The upper edge of a patrol robot's rear door, a bent plastic sheet that carries the stop buttons, needs a hold on the flat plate on top of the frame, and must take a hand's push of 100 N toward the front. Taking the plate's top and rear edge as datum, the plate has two M6 threads 60 mm apart, 49 mm ahead of its edge; the door's inner face passes 89.7 mm behind the edge at plate level and leans forward by 13.2 degrees going up, with two holes for M5 screws 80 mm apart at a height of 40.6 mm. The deck's support stands across the plate's edge with an opening 160 mm wide and 83 mm high in its middle, through which the piece must pass; 50 a year, in a damp space.

One bend joins a level plate to a leaning door. I fold the bracket from 3.04 mm aluminium 5052, which needs no coating here. It is 110 mm wide, which takes both pairs of screws and passes the 160 mm opening.

The foot is about 153 mm long, from 14 mm ahead of its screws to the door. The flange follows the door's 13.2 degrees and ends 55 mm up, so the sheet lies flat on it. The push of 100 N at 41 mm gives 4.1 N m; across the foot's two screw holes that is 27 MPa. The foot's free end will spring by about 2 mm, which a plastic door allows.

The M6 holes are 6.6 mm, for some play. The flange takes M5 clinch nuts, since no one can reach behind it with a spanner once the door is on. Their holes are drilled to size after cutting.

The model, in CadQuery:

```python
"""Door bracket. Holds the rear door's upper edge.

It is drawn where it sits in the robot: z = 0 is the floor, y = 0 the middle axle, and -y the front.
The plate's top is at z = 663.75 (PLATE_TOP), and its rear edge at y = 584.
"""

import math
import cadquery as cq

GA11 = 3.04
PLATE_6 = 6.35
TUBE = 25.4
CLEAR = {3: 3.4, 4: 4.5, 5: 5.5, 6: 6.6, 8: 9}
CLINCH_HOLE = {4: 5.4, 5: 6.4, 6: 8.7}
RAIL_TOP = 632
CROSS_TOP = RAIL_TOP + TUBE
PLATE_TOP = CROSS_TOP + PLATE_6
SKIN = 3
DECK_Z = 786
RIM_LINE = [(648, DECK_Z), (680, 650)]
DOOR_SCREWS = (-40, 40)
DOOR_SCREW_Z = 705

DOOR_BRACKET_SCREWS = [(-30, 535), (30, 535)]

(y0, z0), (y1, z1) = RIM_LINE
lean = math.atan2(y1 - y0, z0 - z1)


def on_skin(z, depth=0):
    """The point (y, z) at that depth below the outer face of the body."""
    return y0 + (z0 - z) * math.tan(lean) - depth / math.cos(lean), z


top = on_skin(DOOR_SCREW_Z + 14, SKIN)
corner = on_skin(PLATE_TOP, SKIN)
inner_corner = on_skin(PLATE_TOP + GA11, SKIN + GA11)
front = DOOR_BRACKET_SCREWS[0][1] - 14

# The folded sheet, bent at inner radius 6
bracket = (
    cq.Workplane("YZ")
    .polyline([
        top,
        corner,
        (front, PLATE_TOP),
        (front, PLATE_TOP + GA11),
        inner_corner,
        (top[0] - GA11 * math.cos(lean), top[1] - GA11 * math.sin(lean)),
    ])
    .close()
    .extrude(55, both=True)
    .edges("|X").edges(cq.selectors.NearestToPointSelector((0, *inner_corner))).fillet(6)
    .edges("|X").edges(cq.selectors.NearestToPointSelector((0, *corner))).fillet(6 + GA11)
)

# Screws into the plate
bracket = (
    bracket.copyWorkplane(cq.Workplane("XY", origin=(0, 0, PLATE_TOP + GA11)))
    .pushPoints(DOOR_BRACKET_SCREWS)
    .hole(CLEAR[6])
)

# Clinch nuts for the door screws
DOOR_SCREW_FACE = cq.Plane(
    origin=(0, *on_skin(DOOR_SCREW_Z)),
    xDir=(1, 0, 0),
    normal=(0, math.cos(lean), math.sin(lean)),
)
bracket = (
    bracket.copyWorkplane(cq.Workplane(DOOR_SCREW_FACE).workplane(offset=-SKIN))
    .pushPoints([(x, 0) for x in DOOR_SCREWS])
    .hole(CLINCH_HOLE[5], GA11 + 0.5)
)

result = bracket
```
